This link joins a robot's shoulder to its elbow. Both reducers bolt to the same side of it. Datum: shoulder axis and the shoulder reducer's output face; "in" means toward the reducers.

- Shoulder output: 116 mm across, ten M10 on a 90 mm circle.
- Elbow output: axis 600 mm away, face 12 mm further in, 80 mm across, eight M8 on a 60 mm circle.
- A 6 mm pin on each bolt circle stands 8 mm out of the output. Seen from the axis it lies to the rear, turned down the arm by 18 degrees at the shoulder and 22.5 at the elbow.
- An M16 stop screw, 18 mm to the front and 100 mm up the arm, seats 31 mm in.
- An 18 mm stop pin, 79 mm short of the elbow axis and 10 mm to the rear, seats 18 mm in, with a 28 mm sleeve round it.
- A 22 mm cable bundle comes to the outer face at the shoulder and leaves over the front edge near the elbow. Bend radius 32 mm or more.
- The bundle's clamp and guard seat on the outer face, 25 mm out. Clamp: two M5, 44 mm apart, 72 mm up the arm. Guard: eight M5, 47 mm to the front and to the rear, at 184, 300, 418 and 462 mm up.
- An M6 grease nipple on each axis, reached from the outer side.
- Peaks: 1,000 N m at the shoulder, 300 N m at the elbow, 70 N m of twist.
- Keep it light: the shoulder lifts it. 1,500 a year.

Stiffness per kilogram matters here. A356 is sand cast flat and heat treated to T6. Every pocket opens to one of the two faces, so no core is needed, and the seats are milled from both sides.

The outline follows the moment: 170 mm wide at the shoulder, 120 mm at the elbow, 50 mm deep between. Pockets on the inner face leave crossed ribs. On the outer face a 28 mm channel takes the bundle and turns out through the front edge on a 32 mm radius. Between pocket and channel 5 mm of web remains.

The weakest section is where the channel leaves. Even the full 1,000 N m gives about 1.0e6 x 76 / 3.8e6 = 20 MPa there.

The ten M10 must pass 1,000 / 0.045 = 22 kN by friction. At 30 kN preload each and a friction of 0.15 they hold 45 kN. Washers spread the heads on the aluminium.

The model, in FreeCAD:

```python
"""Upper arm. The origin is on the shoulder axis, 101 mm in from the shoulder's output face; -x is the front, +y points out, away from the reducers, and z runs up the arm to the elbow."""

import math
import FreeCAD as App
import Part
from FreeCAD import Vector

X, Y = Vector(1, 0, 0), Vector(0, 1, 0)
ARM_LENGTH = 600
ELBOW_SIDE = 10
RANGE = {"J3": (-75, 240)}
LEAD = 0.5
DOWEL = (6, 8)
BUFFER = (18, 28, 25)  # bore, outside and length of the urethane sleeves on the stops of J1 and J3
CLAMP_PITCH = 44
SHOULDER = dict(seat=50, carrier=116, face=48, arm_bolts=90, arm_count=10, arm_m=10)
ELBOW = dict(seat=44, carrier=80, face=32, arm_bolts=60, arm_count=8, arm_m=8)
ELBOW_STOP = dict(radius=80, seat=83, sunk=28)
HUB_R, BOSS_R, HUB_STEP_Z, FLARE_Z = 85, 60, 62, 215
RIB_Y, WEB_Y, ARM_PARTING, BACK_Y = 76, (97, 102), 100, 126
HUB_Y, BOSS_Y = SHOULDER["seat"] + SHOULDER["face"], (ELBOW_SIDE + ELBOW["seat"] + ELBOW["face"], 113)
CROSS_Z, DROP_SMALL, DROP_LARGE = 305, (21, 12), ((184, 41), (452, 41))
SIDE_POCKET = [(52, 180), (24, 288), (24, 324), (52, 456)]
STOP_PAD_Y, STOP_X, STOP_Z = 70, 18, 100
CHANNEL_W, CHANNEL_Z, HARNESS_R = 28, (112, 440), 32  # the harness leaves the channel through the front edge
GUARD_SCREWS = [(x, BACK_Y, z) for x in (-47, 47) for z in (184, 300, 418, 462)]
ARM_CLAMP_Z = 72
HOLD_DOWNS = [(x, BACK_Y, STOP_Z) for x in (-STOP_X, STOP_X)]  # the arm is bolted to the mill through them
PITCH = {5: 0.8, 6: 1, 16: 2}
CLEAR = {6: 6.6, 8: 9, 10: 11}
WASHER = {8: (8.4, 16, 1.6), 10: (10.5, 20, 2)}


def circle_of(at, out, pcd, angles):
    """Points on a bolt circle."""
    side = out.cross(X)
    return [Vector(*at) + X * (pcd / 2 * math.cos(math.radians(a))) + side * (pcd / 2 * math.sin(math.radians(a))) for a in angles]


def outline(y, inset, corners):
    """A polygon with rounded corners, drawn in by inset; the corners are (x, z, radius)."""
    if sum(a[0] * b[1] - a[1] * b[0] for a, b in zip(corners, corners[1:] + corners[:1])) < 0:
        corners = corners[::-1]
    points = [Vector(x, y, z) for x, z, r in corners]
    arcs = []
    for k, p in enumerate(points):
        u = (p - points[k - 1]).normalize()
        v = (points[(k + 1) % len(points)] - p).normalize()
        m, n = u.cross(Y), v.cross(Y)  # both point into the polygon
        turn = math.copysign(1, m.dot(v))
        radius = corners[k][2]
        center = p + (m + n) * (turn * radius / (1 + m.dot(n)))
        reach = turn * radius - inset
        arcs.append((center - m * reach, center - (m + n).normalize() * reach, center - n * reach))
    edges = []
    for a, b in zip(arcs, arcs[1:] + arcs[:1]):
        edges += [Part.Arc(*a).toShape(), Part.LineSegment(a[2], b[0]).toShape()]
    return Part.Wire(edges)


def teardrop(y, inset, z0, r0, z1, r1):
    """Two circles on the second axis, and the tangents between them."""
    r0, r1 = r0 - inset, r1 - inset
    rise = (r0 - r1) / (z1 - z0)
    side, way = math.sqrt(1 - rise * rise), math.copysign(1, z1 - z0)
    a, b = Vector(r0 * side, y, z0 + r0 * rise), Vector(r1 * side, y, z1 + r1 * rise)
    c, d = Vector(-b.x, y, b.z), Vector(-a.x, y, a.z)
    return Part.Wire([
        Part.LineSegment(a, b).toShape(),
        Part.Arc(b, Vector(0, y, z1 + way * r1), c).toShape(),
        Part.LineSegment(c, d).toShape(),
        Part.Arc(d, Vector(0, y, z0 - way * r0), a).toShape(),
    ])


def drafted(profile, sizes, start, end, taper):
    """A profile that narrows from y = start to y = end."""
    inset = abs(end - start) * math.tan(math.radians(taper))
    return Part.makeLoft([profile(start, 0, *sizes), profile(end, inset, *sizes)], True, True)


def block(x, y, z):
    return Part.makeBox(x[1] - x[0], y[1] - y[0], z[1] - z[0], Vector(x[0], y[0], z[0]))


def boss(at, way, d, length, draft=2):
    """A cast round that narrows from d along its way."""
    return Part.makeCone(d / 2, d / 2 - length * math.tan(math.radians(draft)), length, at, way)


def spun(profile, at, way):
    """The body of revolution of (radius, height) points."""
    points = [at + X * r + way * h for r, h in profile]
    return Part.Face(Part.makePolygon(points + points[:1])).revolve(at, way, 360)


def sink(p, points, way, profile):
    return p.cut([spun([(0, 0), *profile], Vector(*at), way) for at in points])


def drill(p, points, way, d, depth):
    return sink(p, points, way, [(d / 2, 0), (d / 2, depth), (0, depth)])


def counterbore(p, points, way, d, depth):
    return sink(p, points, way, [(d / 2, 0), (d / 2, depth), (0, depth)])


def tap(p, points, way, m, depth, drilled=0):
    core, drilled = m - PITCH[m], drilled or depth + 2 * PITCH[m]
    pilot = [(core / 2, depth), (core / 2, drilled), (0, drilled + 0.3 * core)]
    return sink(p, points, way, [(m / 2, 0), (m / 2, depth), *pilot])


def mouth(d, lead):
    return [(d / 2 + lead, 0), (d / 2, lead)]


def ream(p, points, way, d, depth, lead=0.3):
    pilot = [(d / 2 - 0.1, depth), (d / 2 - 0.1, depth + 0.6), (0, depth + 0.6 + 0.3 * (d - 0.2))]
    return sink(p, points, way, [*mouth(d, lead), (d / 2, depth), *pilot])


def bore(p, at, way, d, depth, lead=LEAD):
    """A round seat with its lead-in."""
    return sink(p, [at], way, [*mouth(d, lead), (d / 2, depth), (0, depth)])


def mill_flat(p, x, y, z):
    """Takes the stock in a box off an open face."""
    return p.cut(block(x, y, z))


CARRIER_SUNK = 3


def carrier_bolts(r, at, out):
    return circle_of(at, out, r["arm_bolts"], [360 * k / r["arm_count"] for k in range(r["arm_count"])])


def carrier_dowel(r, at, out):
    return circle_of(at, out, r["arm_bolts"], [180 / r["arm_count"]])


def arm_outline(y, inset):
    slant = math.asin(HUB_R / math.hypot(BOSS_R, FLARE_Z)) - math.atan2(BOSS_R, FLARE_Z)
    hub, end = HUB_R - inset, BOSS_R - inset
    x, z = hub * math.cos(slant), hub * math.sin(slant)
    flare = (hub - end * math.cos(slant)) / math.sin(slant)
    right = [Vector(x, y, z), Vector(end, y, flare), Vector(end, y, ARM_LENGTH)]
    left = [Vector(-end, y, ARM_LENGTH), Vector(-end, y, flare), Vector(-x, y, z)]
    return Part.Wire([
        Part.LineSegment(right[0], right[1]).toShape(),
        Part.LineSegment(right[1], right[2]).toShape(),
        Part.Arc(right[2], Vector(0, y, ARM_LENGTH + end), left[0]).toShape(),
        Part.LineSegment(left[0], left[1]).toShape(),
        Part.LineSegment(left[1], left[2]).toShape(),
        Part.Arc(left[2], Vector(0, y, -hub), right[0]).toShape(),
    ])


def cast_pocket(profile, sizes, floor, top, radius):
    """A pocket that widens from its floor, with a fillet at the floor."""
    p = drafted(profile, sizes, top, floor, 3)
    return p.makeFillet(radius, [e for e in p.Edges if abs(e.CenterOfMass.y - floor) < 0.01])


def channel_corners():
    """The way of the harness in the arm's back."""
    half, (low, high), end = CHANNEL_W / 2, CHANNEL_Z, -BOSS_R - 20
    return [
        (half, low, 8),
        (-half, low, 8),
        (-half, high - half, HARNESS_R - half),
        (end, high - half, 8),
        (end, high + half, 8),
        (half, high + half, HARNESS_R + half),
    ]


def arm_casting():
    side = [(HUB_Y - 2, -100), (HUB_Y - 2, HUB_STEP_Z), (RIB_Y, 70), (RIB_Y, 512), (BOSS_Y[0] - 2, 534), (BOSS_Y[0] - 2, 700), (BOSS_Y[1], 700), (BOSS_Y[1], 534), (BACK_Y + 2, 522), (BACK_Y + 2, -100)]
    p = drafted(arm_outline, (), ARM_PARTING, ARM_PARTING - 32, 1.5)
    p = p.fuse(drafted(arm_outline, (), ARM_PARTING, ARM_PARTING + 32, 1.5)).removeSplitter()
    section = Part.Face(Part.makePolygon([Vector(-100, y, z) for y, z in side + side[:1]]))
    p = p.common(section.extrude(X * 200)).removeSplitter()
    rim = [e for e in p.Edges if abs(e.CenterOfMass.y - BOSS_Y[1]) < 0.01 and e.CenterOfMass.z > 535]
    p = p.makeFillet(3, rim)
    for s in (-1, 1):  # the long edges are rounded, and run out in the flare
        sections = []
        for z, x in ((540, 53), (FLARE_Z + 10, 53), (150, 68)):
            edge = [(s * x, RIB_Y - 0.2), (s * (x + 4), RIB_Y + 1), (s * (x + 6), RIB_Y + 4), (s * (x + 7), RIB_Y + 9), (s * (x + 20), RIB_Y - 0.2)]
            sections.append(Part.makePolygon([Vector(u, v, z) for u, v in edge + edge[:1]]))
        p = p.cut(Part.makeLoft(sections, True, True))
    for s, (z, r) in zip((-1, 1), DROP_LARGE):
        p = p.cut(cast_pocket(teardrop, (CROSS_Z + s * DROP_SMALL[0], DROP_SMALL[1], z, r), WEB_Y[0], RIB_Y, 3))
    p = p.removeSplitter()
    ribbed = [f for f in p.Faces if isinstance(f.Surface, Part.Plane) and abs(f.CenterOfMass.y - RIB_Y) < 0.01][0]
    p = p.makeFillet(3, [e for wire in ribbed.Wires if not wire.isSame(ribbed.OuterWire) for e in wire.Edges])
    for s in (-1, 1):
        p = p.cut(cast_pocket(outline, ([(s * x, z, 3.5) for x, z in SIDE_POCKET],), WEB_Y[0] - 4, RIB_Y, 2))
    pad = [(-42, STOP_Z - 19, 9), (42, STOP_Z - 19, 9), (42, STOP_Z + 22, 9), (-42, STOP_Z + 22, 9)]
    p = p.fuse(drafted(outline, (pad,), RIB_Y, STOP_PAD_Y - 2, 25)).removeSplitter()
    p = p.cut(cast_pocket(outline, (channel_corners(),), WEB_Y[1], BACK_Y + 2, 4))
    p = p.cut([boss(Vector(*at) + Y * 2, -Y, 16, 8, 8) for at in HOLD_DOWNS])
    return p.removeSplitter()


def elbow_stop(y):
    """The lug on the elbow's ring meets it just past both ends of the range."""
    return circle_of((0, y, ARM_LENGTH), -Y, 2 * ELBOW_STOP["radius"], [-sum(RANGE["J3"]) / 2])


p = arm_casting()
p = mill_flat(p, (-130, 130), (BACK_Y, BACK_Y + 5), (-130, 580))
p = mill_flat(p, (-110, 110), (HUB_Y - 5, HUB_Y), (-110, HUB_STEP_Z))
p = mill_flat(p, (-90, 90), (BOSS_Y[0] - 5, BOSS_Y[0]), (536, 690))
p = mill_flat(p, (-70, 70), (STOP_PAD_Y - 5, STOP_PAD_Y), (STOP_Z - 50, STOP_Z + 50))
for r, z, inner, outer in ((SHOULDER, 0, HUB_Y, BACK_Y), (ELBOW, ARM_LENGTH, *BOSS_Y)):
    p = bore(p, (0, inner, z), Y, r["carrier"], CARRIER_SUNK)
    m = r["arm_m"]
    sunk = m + WASHER[m][2]
    p = counterbore(p, carrier_bolts(r, (0, outer, z), Y), -Y, WASHER[m][1] + 1, sunk)
    p = drill(p, carrier_bolts(r, (0, outer - sunk, z), Y), -Y, CLEAR[m], outer - sunk - inner - CARRIER_SUNK)
    p = ream(p, carrier_dowel(r, (0, inner + CARRIER_SUNK, z), Y), Y, DOWEL[0], DOWEL[1] + 1)
# grease inlets
p = counterbore(p, [(0, BACK_Y, 0)], -Y, 18, 10)
p = tap(p, [(0, BACK_Y - 10, 0)], -Y, 6, 8, BACK_Y - HUB_Y - 10)
p = tap(p, [(0, BOSS_Y[1], ARM_LENGTH)], -Y, 6, 8, BOSS_Y[1] - BOSS_Y[0])
p = tap(p, [(s * STOP_X, STOP_PAD_Y, STOP_Z) for s in (-1, 1)], Y, 16, 24)
p = drill(p, HOLD_DOWNS, -Y, CLEAR[6], BACK_Y - STOP_PAD_Y)
p = counterbore(p, elbow_stop(RIB_Y), Y, BUFFER[1] + 2, ELBOW_STOP["seat"] - RIB_Y)
p = ream(p, elbow_stop(ELBOW_STOP["seat"]), Y, BUFFER[0], ELBOW_STOP["sunk"])
p = tap(p, GUARD_SCREWS + [(s * CLAMP_PITCH / 2, BACK_Y, ARM_CLAMP_Z) for s in (-1, 1)], -Y, 5, 10)

result = p.removeSplitter()
Part.show(result)
```
